We need 12,000 posts a year for the nose of a racing drone. Four of them hold a floor plate and a roof plate apart, with a camera cage between.

The plates' facing surfaces must be 26.00 mm apart at every post. This length matters: the two cage plates are 26.08 mm tall and are held tight only by being nipped between floor and roof. An M3 x 8 screw comes through each 2 mm plate, so it reaches 6 mm into the post from either end. The nearest edge of a cage plate is 2.9 mm from the post's axis. The nose takes the first blow in most crashes, outdoors, and the screws are undone often for repairs.

Length is the working dimension, so this is a turned part: both ends are faced square, with the second held to 0.02 mm from the first. Uneven posts would nip one cage plate and leave the other loose.

I use 7075-T6 aluminium for threads that survive repeated repairs at low mass, anodised black for outdoor use. The post is 5 mm across. That leaves 0.4 mm to the cage plate and a 1 mm wall round the M3 thread.

Each end is threaded 7.5 mm deep, so a screw that enters 6 mm clamps the plate before it runs out of thread. The 2.5 mm core hole goes right through. Both ends are alike, so the post cannot be fitted the wrong way up. A 0.2 mm chamfer takes the sharp edge off each end.

The part in build123d (millimetres):

```python
"""Long standoff."""

from build123d import *

LONG_POST = 26
POST_D, POST_THREAD = 5, 7.5
UP = (Align.CENTER, Align.CENTER, Align.MIN)
DOWN = (Align.CENTER, Align.CENTER, Align.MAX)
length = LONG_POST

with BuildPart() as post:
    Cylinder(POST_D / 2, length, align=UP)
    chamfer(post.edges().filter_by(GeomType.CIRCLE), 0.2)
    Cylinder(1.5, POST_THREAD, align=UP, mode=Mode.SUBTRACT)  # M3
    with Locations((0, 0, length)):
        Cylinder(1.5, POST_THREAD, align=DOWN, mode=Mode.SUBTRACT)
    Hole(1.25)

result = post.part
```
